Both sides of a robot's wrist fork need closing against paint mist. One shape for both sides would save money. Datum: the fork's flat side face and the bend axis, with distances back along the forearm.

The face is round with R 52 about the bend axis and R 47 about a point 140 back, joined by tangents. M4 threads, 9 deep: 53 back at ±43 and 130 back at ±41. A 0.8 mm squeezed gasket lies between.

Side one holds two pulleys, 55 across, on the bend axis and 130 back, up to 26 high; a motor shaft of 14, 130 back, 30 high; a reducer's flange, 90 across and 6 high on the bend axis, with screw heads up to 10 high; and a plate 5 high and 60 wide, tapering at its end, which reaches 178 back. Side two holds a reel, 78 across on the bend axis, 29.5 high, a plug 28 high, 44 to 80 back and 9 to 25 off the middle, and on the plug's other side the motor's lead of 8, which bows to 32 high, 91 back and 33 off the middle.

Stay within 45 of the face. The wrist gets knocked against furniture. 300 a year.

The tallest rigid thing inside is the motor shaft at 30 mm. I set the cover's inner face at 33 and the outer at 37, so 3 mm stay free over the shaft, 1 mm over the lead, which can give, and the wrist remains slim. The outline follows the fork's face and is symmetrical about the forearm, so one cover fits either side when turned over.

Knocks call for metal. A356, sand-cast with a 4 mm wall, needs one pattern and core for 300 a year; a die would be idle most of the time. The sides lean in for draft, and the outer edge slopes away in steps, so the wrist slides off what it touches. The last step ends 9 mm inside the fork's outline, and 18 at the back end, which keeps about 4 mm of wall at that edge. A longer slope, to 13 and 25, would leave only 2.9 mm there, and 2.4 at the back end: too thin for sand casting and for knocks.

The screws would be long if they came through the outer face. Instead each sits in a pocket open to the side, on a ledge 8 mm thick, where a short M4 x 16 holds it and a key reaches it.

Only the gasket rim is milled, and the ledges are spot-faced and drilled. Paint finishes it.

The part in FreeCAD (millimetres):

```python
"""Wrist cover, as it lies on side one: the fork's face is at x = 54 and looks along +x, the bend axis is at y = 665, z = 0, and back along the forearm is -y."""

import math
import FreeCAD as App
import Part
from FreeCAD import Vector

X, Z = Vector(1, 0, 0), Vector(0, 0, 1)
CLEARANCE = 4.5  # M4
HEAD = 7  # ISO 4762
STOCK = 3  # on every machined face of a casting
DRAFT = math.tan(math.radians(1.2))
GASKET = 0.8

WRIST_Y = 665  # along the forearm to the bend axis
LEDGE = 8
FORK_X = 54
FORK_R = 52
FORK_ROOT_R = 47
FORK_ROOT_Y = 525
WRIST_COVER_X, WRIST_COVER_WALL = 91, 4
WRIST_SCREWS = [(y, side * z) for side in (-1, 1) for y, z in ((612, 43), (535, 41))]
WRIST_COVER_HOLES = [Vector(FORK_X + GASKET + LEDGE, y, z) for y, z in WRIST_SCREWS]


def teardrop(a, ra, b, rb):
    """The outline round two circles, square to the x axis."""
    way = (b - a).normalize()
    across = X.cross(way)
    angle = math.acos((ra - rb) / (b - a).Length)
    left, right = [way * math.cos(angle) + across * (side * math.sin(angle)) for side in (1, -1)]
    return Part.Wire([
        Part.Arc(a + left * ra, a - way * ra, a + right * ra).toShape(),
        Part.makeLine(a + right * ra, b + right * rb),
        Part.Arc(b + right * rb, b + way * rb, b + left * rb).toShape(),
        Part.makeLine(b + left * rb, a + left * ra),
    ])


def post(at, r, h0, h1):
    """A cast boss, drafted: r at h0, narrower at h1 below it."""
    cone = Part.makeCone(r - (h0 - h1) * DRAFT, r, h0 - h1, at + X * h1, X)
    # the seam faces outward, clear of the room
    return cone.rotated(at, X, 0 if at.z > 0 else 180)


def pocket(at, toward, r, length):
    """A screw's cast pocket from its ledge upward, open toward the outside."""
    ends = []
    for h in (0, length):
        a = at + X * h
        ends.append(teardrop(a, r + h * DRAFT, a + toward * 30, r + 3 + h * DRAFT))
    return Part.makeLoft(ends, True, True)


def screw_bosses(room, r, reach):
    """Leaves metal round each pocket of a cover, in the room being built."""
    for spot in WRIST_COVER_HOLES:
        room = room.cut(post(spot, r + (reach + LEDGE) * DRAFT, reach, -LEDGE - 2 * STOCK))
    return room


def screw_pockets(body, r, reach):
    for spot in WRIST_COVER_HOLES:
        body = body.cut(pocket(spot + X, Z * math.copysign(1, spot.z), r, reach))
    return body


def drill(body):
    """The screw holes, spot-faced at the foot of their pockets."""
    for spot in WRIST_COVER_HOLES:
        body = body.cut(Part.makeCylinder((HEAD + 1.5) / 2, 1.5, spot, X))
        body = body.cut(Part.makeCylinder(CLEARANCE / 2, LEDGE, spot - X * LEDGE, X))
    return body


def fork_outline(x, wall=0, short=0):
    return teardrop(Vector(x, WRIST_Y, 0), FORK_R - wall, Vector(x, FORK_ROOT_Y + short, 0), FORK_ROOT_R - wall)


def wrist_cover_outside():
    x0, x1 = FORK_X + GASKET, WRIST_COVER_X
    body = Part.makeLoft([
        fork_outline(x0 - STOCK),
        fork_outline(x0 + 10, 0.5, 1),
        fork_outline(x1 - 10, 2, 5),
        fork_outline(x1 - 3, 6, 9),
        fork_outline(x1, 9, 9),  # a longer last slope would thin the edge
    ], True, True)
    return screw_pockets(body, 4.8, 36)


def wrist_cover_room():
    x0, x1, wall = FORK_X + GASKET, WRIST_COVER_X, WRIST_COVER_WALL
    room = Part.makeLoft([
        fork_outline(x0 - STOCK - 1, wall),
        fork_outline(x0 + 10, wall + 0.5, 1),
        fork_outline(x1 - 11, wall + 2, 5),
        fork_outline(x1 - wall, wall + 7, 9),
    ], True, True)
    return screw_bosses(room, 8.5, 30)


def make_wrist_cover():
    cover = wrist_cover_outside().cut(wrist_cover_room())
    # the machined face on the gasket
    cover = cover.cut(Part.makeBox(20, 400, 200, Vector(FORK_X + GASKET - 20, 400, -100)))
    return drill(cover)


result = make_wrist_cover()
Part.show(result)
```
